A removable boat battery has a USB-C charging port in its end wall, and this part keeps water out of it. It must not get lost when open.

Datum: the port's centre, on the outside of the wall.
- Wall: 1.8 mm thick, in two halves that meet on the vertical centreline.
- Port opening: 12.6 x 6.8 mm.
- Behind the opening, the charger board's edge stands 2.2 mm in from the outside of the wall, 1.6 to 3.2 mm below the centre.
- A charge lamp shows through a 3.1 mm hole, 9 mm above, and must stay visible.
- A slot of 4.2 x 2.2 mm, 15 mm above, is free for holding the part.
- The case's lower edge is 7.2 mm below.
- With the battery in the boat, its well's wall is 2.5 mm away.
- Opened with cold, wet fingers at every charge.
- 8,000 a year.

It must stay soft in the cold and bend thousands of times, so I mould cap, tether and tab as one piece in silicone.

The plug is 12.7 x 6.9 mm, 0.1 mm over the opening. That alone is too little to seal surely: silicone moulds to about ±0.15 mm and the case's opening to about ±0.1 mm, so a plain plug can come out 0.15 mm under the opening. The plug therefore has a rib all round, 0.2 mm high and 0.6 mm wide, at the middle of the wall's thickness. There it is 0.5 mm over the opening, and at worst still 0.25 mm. Two small beads click in behind the wall. A flange 17.6 x 9.8 mm covers the edge. It is 1.2 mm thick, so it clears the boat's well, and it cushions the battery if that slides.

The tether is 8 mm wide and runs up to the slot. The lamp is in its way, so it has a 4.4 mm hole there, with 1.8 mm of rubber left on each side. It ends in a stud with a head of 8 x 5 mm, which is trapped when the case's halves are joined. A neck of 4 x 2 mm would have 0.1 mm of play all round in the slot and let water past, so the neck is 4.7 x 2.7 mm. Like the plug's rib, it is 0.5 mm over its opening, and at worst still 0.25 mm. Its corners are rounded by 0.4 mm, which leads it into both halves of the slot as they close. It is 1.5 mm long, 0.3 mm less than the wall is thick, because the squeeze lengthens it. The head overlaps the slot by 1.9 mm at each side and by 1.4 mm above and below; it is soft, and with only 0.5 mm a hard tug could pull it through.

The lifting tab reaches 10.9 mm below the port's centre. That is 3.7 mm past the case's edge, where a fingertip can get behind it.

CAD program (FreeCAD, mm):

```python
"""Port cap. Its lifting tab hangs free below the case; its tether passes round the charge lamp to a stud that is caught in the seam. -Y is up."""

import FreeCAD as App
import Part
from FreeCAD import Vector

PACK_WALL = 1.8
USB_C = (12.6, 6.8)
CAP_T, CAP_TAB, TETHER_W, TETHER_RISE = 1.2, 6, 8, 15
PLUG_RIB_H, PLUG_RIB_W = 0.2, 0.6  # makes the plug 0.5 over its opening
STUD_NECK, STUD_HEAD, STUD_R = (4.7, 2.7, 1.5), (8, 5, 1.2), 0.4  # width, height, length; the neck is 0.5 over its slot
CHARGE_LAMP = 3
CHARGE_LAMP_RISE = 9


def block(width, height, length, x=0, y=0, z=0, r=0):
    """A box centred on x, y that stands on z, its upright edges rounded by r."""
    box = Part.makeBox(width, height, length, Vector(x - width / 2, y - height / 2, z))
    if r:
        box = box.makeFillet(r, [e for e in box.Edges if e.BoundBox.ZLength > length / 2])
    return box


def both(points):
    """The points and their mirror images in the centreline."""
    return [(side * p[0], *p[1:]) for side in (1, -1) for p in points]


cap = block(USB_C[0] + 5, USB_C[1] + 3, CAP_T, z=-CAP_T, r=2)
cap = cap.multiFuse([
    block(TETHER_W + 2, CAP_TAB + 3, CAP_T, y=USB_C[1] / 2 + CAP_TAB / 2, z=-CAP_T, r=3),
    block(TETHER_W, TETHER_RISE + 3, CAP_T, y=-TETHER_RISE / 2 - 1.5, z=-CAP_T, r=2),
])
cap = cap.cut(Part.makeCylinder(CHARGE_LAMP / 2 + 0.7, CAP_T + 2, Vector(0, -CHARGE_LAMP_RISE, -CAP_T - 1)))

parts = []
for z, (width, height, length) in ((0, STUD_NECK), (STUD_NECK[2], STUD_HEAD)):
    parts.append(block(width, height, length, y=-TETHER_RISE, z=z, r=STUD_R))
parts.append(block(USB_C[0] + 0.1, USB_C[1] + 0.1, PACK_WALL + 0.3))
# a rib all round seals the plug at the middle of the wall's thickness
parts.append(block(USB_C[0] + 0.1 + 2 * PLUG_RIB_H, USB_C[1] + 0.1 + 2 * PLUG_RIB_H, PLUG_RIB_W,
                   z=(PACK_WALL - PLUG_RIB_W) / 2))
# two beads click in behind the wall
for x, y in both([(USB_C[0] / 2, -1)]):
    parts.append(block(1.2, 3, 0.8, x, y, PACK_WALL + 0.3))

result = cap.multiFuse(parts).removeSplitter()
Part.show(result)
```
